Spray tips on a crop-spraying drone are changed in the field with gloved hands. This cap holds one tip and its seal against the end of a nozzle body.

Datum: the body's end face, z up.

- The body is 16 mm across and has three lugs at 0°, 120° and 240°. Each is 30° wide, reaches to radius 10.8 mm and lies between z = 3 and z = 6. The cap locks by a 60° turn.
- Below the end face come a flat seal, 15 mm across and 2.5 mm thick, to be squeezed by 0.5 mm, and the tip's flange, 15 mm across and 2 mm thick.
- The tip's nose is 12.4 mm round with flats 10 mm apart. When locked, the flats must lie parallel to the radius through one lug.
- Pressure: 3.5 bar over the seal, 62 N. It must not shake loose.
- Pesticides and sunlight.
- 2,400 a year.

I mould this cap in acetal, which slides well on the lugs and is springy enough to snap over a bump. Its life in each pesticide and in sunlight still has to be tested.

The 2.5 mm floor has a slot shaped like the tip's nose, with 0.1 mm of play. It fixes the fan's direction in the cap, so the user only has to choose the right one of three locking positions. The pocket above centres flange and seal.

Three ledges hook over the lugs, so each takes 62 / 3 = 21 N from the pressure, besides its share of the seal's squeeze. Their undersides start about 0.7 mm high, where the leaning side of the gap cuts off the ramp, and slope down, which squeezes the seal as the cap turns. Then they dip 0.25 mm below the locked height. The lug clicks past this bump, and a stop ends the turn.

Ledges like these would normally need a core that collapses. Here windows in the floor let steel pins reach them from below, so the mould opens straight. Faces where steel shuts on steel lean 3°.

Two wings, 32 mm across, give a gloved hand its grip.

The part in build123d (millimetres):

```python
"""Nozzle cap. Bayonet cap with a keyed slot for the tip; windows in its floor let the mould form the ledges.
Z = 0 is the cap's underside; when it is locked, the body's end face lies at z = 6.5."""

import math
from build123d import *

SHUT_OFF = 3  # lean of the faces at which a mould's steel shuts on steel
NOZZLE_END_Z = -35  # the body's end face; this, BAYONET_Z and NOZZLE_CAP_Z are measured from a level 35 mm above it
TIP_D, TIP_T, TIP_NOSE_D, TIP_FLATS = 15, 2, 12.4, 10  # the standard flanged flat-fan tip
SEAL_T, SEAL_SQUEEZE = 2.5, 0.5
NOZZLE_CAP_D, NOZZLE_CAP_BORE, NOZZLE_CAP_H, NOZZLE_CAP_FLOOR, NOZZLE_WING = 25.5, 22, 15.5, 2.5, 32
BAYONET_ANGLES = (0, 120, 240)
BAYONET_Z = (-32, -29)
BAYONET_R = (8.7, 10.8)
BAYONET_RAMP = [(-16, 0), (0, 0), (16, 0), (19, -0.25), (22, -0.25), (44, 0.95)]  # the underside of a ledge: angle, height over the lug
BAYONET_STOP = -28


def tan(degrees):
    return math.tan(math.radians(degrees))


def polar(r, degrees):
    return r * math.cos(math.radians(degrees)), r * math.sin(math.radians(degrees))


def outline(points, plane=Plane.XY, corner=0):
    """A closed outline on a plane, with its corners rounded."""
    with BuildSketch(plane) as sketch:
        Polygon(*points, align=None)
        if corner:
            fillet(sketch.vertices(), corner)
    return sketch.sketch


def turned(points):
    """Half a section through the Z axis, from (radius, z)."""
    return outline(points, Plane.XZ)


def rounded(width, length, corner, at=(0, 0, 0)):
    with BuildSketch(Plane(origin=at)) as sketch:
        RectangleRounded(width, length, corner)
    return sketch.sketch


def sector(r0, r1, start, end, z=0):
    """A piece of a ring, between two angles."""
    with BuildSketch(Plane.XY.offset(z)) as piece:
        Circle(r1)
        Circle(r0, mode=Mode.SUBTRACT)
        Polygon((0, 0), polar(2 * r1, start), polar(2 * r1, end), align=None, mode=Mode.INTERSECT)
    return piece.sketch


NOZZLE_CAP_Z = NOZZLE_END_Z - SEAL_T + SEAL_SQUEEZE - TIP_T - NOZZLE_CAP_FLOOR  # of the cap's underside
LEDGE_UNDER, LEDGE_STOP_Z = (z - NOZZLE_CAP_Z for z in BAYONET_Z[::-1])  # in the cap: the top and the underside of a lug
TIP_RIM_Z = NOZZLE_CAP_FLOOR + TIP_T + 1.2  # the rim round the tip and its seal
LEDGE_TOP_R = BAYONET_R[0] + (NOZZLE_CAP_H - TIP_RIM_Z) * tan(SHUT_OFF)  # from that rim up, the cap's inside leans out


def tip_nose(play=0):
    """A tip's round body with its two flats."""
    with BuildSketch() as nose:
        Circle(TIP_NOSE_D / 2 + play)
        Rectangle(TIP_D, TIP_FLATS + 2 * play, mode=Mode.INTERSECT)
    return nose.sketch


def bayonet_gap(angle):
    """The wedge between two ledges, through which a lug enters; it widens upward."""
    with BuildPart() as wedge:
        ends = (BAYONET_RAMP[-1][0], BAYONET_ANGLES[1] + BAYONET_STOP)
        extrude(outline([(0, 0), *(polar(NOZZLE_CAP_D, angle + end) for end in ends)]), NOZZLE_CAP_H, taper=-SHUT_OFF)
    return wedge.part


def bayonet_window():
    """The room under one ledge, from the cap's underside: a ramp, a bump, the lug's pocket and its stop."""
    inner, outer = BAYONET_R[0], NOZZLE_CAP_BORE / 2
    with BuildPart() as room:
        loft([outline([(inner - 2, 0), (outer + 2, 0), (outer + 2, LEDGE_UNDER + rise), (inner - 2, LEDGE_UNDER + rise)], Plane.XZ.rotated((0, 0, angle)))
              for angle, rise in BAYONET_RAMP], ruled=True)
        extrude(sector(inner - 2, outer + 2, BAYONET_STOP, BAYONET_RAMP[0][0]), LEDGE_STOP_Z)
        revolve(turned([(inner - 0.05, 0), (outer + 0.14, 0), (outer, NOZZLE_CAP_H), (LEDGE_TOP_R, NOZZLE_CAP_H), (inner, TIP_RIM_Z)]), mode=Mode.INTERSECT)
        add([bayonet_gap(0), bayonet_gap(-BAYONET_ANGLES[1])], mode=Mode.SUBTRACT)
    return room.part


r, h, bore, pocket, inner = NOZZLE_CAP_D / 2, NOZZLE_CAP_H, NOZZLE_CAP_BORE / 2, TIP_D / 2 + 0.1, BAYONET_R[0]
rim = TIP_RIM_Z
with BuildPart() as cap:
    revolve(turned([(0, 0), (r - 0.8, 0), (r - 0.2, 1), (r, h), (0, h)]))
    extrude(rounded(NOZZLE_WING, 3, 1, (0, 0, h)), 4 - h, taper=1)
    revolve(turned([(0, NOZZLE_CAP_FLOOR), (pocket, NOZZLE_CAP_FLOOR), (pocket + 0.05, rim), (inner + 0.05, rim), (LEDGE_TOP_R + 0.05, h), (0, h)]), mode=Mode.SUBTRACT)
    extrude(tip_nose(0.1), NOZZLE_CAP_FLOOR, mode=Mode.SUBTRACT)
    for angle in BAYONET_ANGLES:
        add(bayonet_window().rotate(Axis.Z, angle), mode=Mode.SUBTRACT)
        with BuildPart(mode=Mode.SUBTRACT):
            revolve(turned([(inner - 0.5, rim), (inner - 0.05, rim), (inner, NOZZLE_CAP_FLOOR), (bore, NOZZLE_CAP_FLOOR), (bore + 0.13, h), (inner - 0.5, h)]))
            add(bayonet_gap(angle), mode=Mode.INTERSECT)

result = cap.part
```
